The squeegee of a cleaning robot hangs on a 3 mm stainless rope. This piece holds the rope's upper eye between two lever plates.

- The plates are mild steel, 5 mm thick, 21 mm apart inside, with 10.3 mm holes in line. The piece is welded into both.
- The rope's swaged eye goes round it midway between the plates and must stay there while the lever swings.
- Rope pull: up to 680 N.
- Nothing may stand out beyond the plates' outer faces apart from weld.
- One a machine, 200 a year.

Round all over and welded to mild steel, this is a turned piece of S235 bar.

Its body is 21 mm long between shoulders, so it also spaces the two plates while they are welded. The 10 mm journals are 3 mm long and end 2 mm inside the plates' outer faces; the weld fills that recess.

In the middle a groove 5 mm wide takes the 3 mm rope. It is 12 mm in diameter between 18 mm flanges, so the flanges stand as high as the rope is thick and the eye cannot climb out. Treated as a beam resting on the two plates, the groove sees 340 × 13 = 4.4 N m. A 12 mm section has 170 mm³, which gives 26 MPa.

CAD program (CadQuery, mm):

```python
"""Rope anchor."""

import cadquery as cq

LUG_X = 10.5

# (radius, z)
profile = [
    (0, LUG_X + 3),
    (5, LUG_X + 3),
    (5, LUG_X),
    (9, LUG_X),
    (9, 2.5),
    (6, 2.5),
    (6, -2.5),
    (9, -2.5),
    (9, -LUG_X),
    (5, -LUG_X),
    (5, -LUG_X - 3),
    (0, -LUG_X - 3),
]

result = cq.Workplane("XZ").polyline(profile).close().revolve(360, (0, 0), (0, 1))
```
